Design the piece that carries a quadcopter's autopilot and receiver, isolated from rotor vibration. The autopilot is 44 x 68 mm and 33 g, the receiver 43 x 24 mm and 12 g; both are taped end to end, 2 mm apart, against its underside. It hangs from four silicone ball dampers, 10 mm across and 8 mm between seats. From the middle of the four, their centres are at x ±19.5, y ±41 mm, and their axes lean 45°, falling toward the middle; this piece takes the lower ends. Each end needs a 5.5 mm hole in a 1.5 mm wall, through which an 8 mm flange is pulled by its tail. Apart from the dampers' upper seats, the fixed structure above starts 5.5 mm over their centres. Ten are made a year.

The tape needs a flat underside, yet the damper seats lean 45°. Sintered PA12 gives both in one piece, without tooling for only ten a year.

The plate is 46 x 88 mm and 3 mm thick, with its underside 8 mm below the dampers' centres. It is slightly wider than both units; the receiver overhangs one end by 6 mm. A 12.5 mm knuckle rises at each corner to hold the damper's lower end. Everything below the plate is cut off flush, so the knuckles don't lift the tape.

The seat is a 5.5 mm hole with a small lead-in. An 8.6 mm bore behind it opens through the underside. The tail is drawn out there and the flange inspected before the tape covers it, and no powder stays trapped. The tail is then cut 1.5 mm beyond the flange, so that it ends inside the bore and doesn't lift the tape. The ball has 0.5 mm of room all round, so it can move freely. The middle has a 10 x 26 mm window.

CAD program (OpenSCAD, mm):

```openscad
// Tray. z points up, and the middle of the four dampers is at (0, 0, 60.5).

$fn = 96;
eps = 0.01;

BALL_AT = [19.5, 41, 60.5];
BALL_TILT = 45;
BALL_D = 10;
BALL_L = 8;
BALL_NECK = 5.5;
BALL_LIP = 1.5;
CUP_D = 12.5;
CUP_H = 4;
CUP_BACK = 8.6;
CUP_LEAD_IN = 0.4;
CUP_FILLET = 1;
TRAY = [46, 88];
TRAY_T = 3;
TRAY_UNDER = 52.5;
TRAY_WINDOW = [10, 26];
TRAY_R = 4;

module rounded_rectangle(size, r) {
    offset(r) offset(delta = -r) square(size, center = true);
}

module ball_seats() {
    for (y = [-BALL_AT.y, BALL_AT.y], x = [-BALL_AT.x, BALL_AT.x])
        translate([x, y, BALL_AT.z])
            rotate([0, 0, atan2(y, x)])
                rotate([0, BALL_TILT, 0])
                    rotate([180, 0, 0])
                        children();
}

// The knuckle that takes one end of a ball damper, in the damper's seat.
module cup() {
    seat = BALL_L / 2;
    top = seat + CUP_H;
    r = CUP_D / 2;
    rotate_extrude()
        polygon(concat(
            [[0, seat], [r, seat]],
            [for (i = [0:16]) let (a = i * 90 / 16)
                [r - CUP_FILLET + CUP_FILLET * cos(a), top - CUP_FILLET + CUP_FILLET * sin(a)]],
            [[0, top]]
        ));
}

// The ball's room, the neck's hole with its lead-in, and the open bore behind,
// through which the tail is pulled and the flange is seen.
module cup_room() {
    seat = BALL_L / 2;
    neck = BALL_NECK / 2;
    back = CUP_BACK / 2;
    ball = BALL_D / 2 + 0.5;
    rotate_extrude()
        polygon([
            [0, -seat], [ball, -seat], [ball, seat],
            [neck + CUP_LEAD_IN, seat], [neck, seat + CUP_LEAD_IN],
            [neck, seat + BALL_LIP], [back, seat + BALL_LIP],
            [back, seat + 2 * CUP_D], [0, seat + 2 * CUP_D]
        ]);
}

module tray() {
    difference() {
        union() {
            translate([0, 0, TRAY_UNDER - eps])
                linear_extrude(TRAY_T + eps)
                    difference() {
                        rounded_rectangle(TRAY, TRAY_R);
                        rounded_rectangle(TRAY_WINDOW, TRAY_R);
                    }
            ball_seats() cup();
        }
        ball_seats() cup_room();
        // everything below the tray's underside
        translate([-TRAY.x, -TRAY.y, TRAY_UNDER - 2 * CUP_D])
            cube([2 * TRAY.x, 2 * TRAY.y, 2 * CUP_D]);
    }
}

tray();
```
